This lid closes the battery and drive bay of a small combat robot and comes off to reach the pack. We need 100 a year. In mm, x runs back from the front axle and y from the centre line.
- The fixed front plate ends at x 40; the rear wall starts at x 114. Side walls reach y ±71.
- M3 screws go into inserts in printed pieces at (62.5, ±65.5), (101, ±65.5), (108, 0) and (108, ±34.5).
- Wall lugs 12 mm wide stand up through it at x 43.5 and 81.5, from y 61 outward.
- Printed walls support it from below around both drive motors (x 50 to 75) and at x 78 and 105.
- Motor bells spin 2.5 mm below its underside, so it must not dish onto them.
- Every gram counts.

Since the walls below carry the lid around the motors and the battery, it needn't span the whole bay. That allows 1.5 mm sheet. Each further millimetre would add about 28 g. I choose 7075-T6 because a thin lid has to spring back after a knock rather than stay dished over the motor bells.

It is a flat laser-cut rectangle with 1 mm rear corners and no bends. It starts 0.3 mm behind the front plate and stops 0.3 mm short of the rear wall, so it drops in without filing. Four edge notches leave 0.3 mm around the lugs; the front two take the front corners away.

The seven screw holes are 3.6 mm, wide enough to take up the scatter of inserts melted into printed plastic.

The model, in CadQuery:

```python
"""Rear cover."""

import cadquery as cq

WHEELBASE = 125
MID = WHEELBASE / 2
COVER_T = 1.5
HALF_W = 71
SEAM_X, SEAM_GAP = 40, 0.3
COVER_END = 114
PLAY = 0.3  # around the side walls' lugs, and before the rear wall
M3_WIDE = 3.6
COVER_SCREW_X = (MID, 101)
SCREW_Y = 65.5
TAIL_SCREWS = [(108, y) for y in (-34.5, 0, 34.5)]
COVER_TOP = [(x, SCREW_Y) for x in COVER_SCREW_X]
WALL_Y = 61  # inner face
WALL_T = HALF_W - WALL_Y
TIE_X = (MID - 19, MID + 19)
LUG_AF = 12


def both_sides(points):
    return [(x, side * y) for side in (-1, 1) for x, y in points]


def edge_notches(xs, length):
    """Notches in both side edges of the lid, for the side walls' lugs."""
    return (
        cq.Workplane("XY")
        .pushPoints(both_sides([(x, HALF_W) for x in xs]))
        .rect(length + 2 * PLAY, 2 * (WALL_T + PLAY))
        .extrude(COVER_T)
        .edges("|Z")
        .fillet(0.5)
    )


lugs = edge_notches(TIE_X, LUG_AF)
screws = (
    cq.Workplane("XY")
    .pushPoints(both_sides(COVER_TOP) + TAIL_SCREWS)
    .circle(M3_WIDE / 2)
    .extrude(COVER_T)
)
cover = (
    cq.Workplane("XY")
    .box(COVER_END - PLAY - SEAM_X - SEAM_GAP, 2 * HALF_W, COVER_T, centered=(False, True, False))
    .edges("|Z")
    .fillet(1)
    .translate((SEAM_X + SEAM_GAP, 0, 0))
    .cut(lugs)
    .cut(screws)
)

result = cover
```
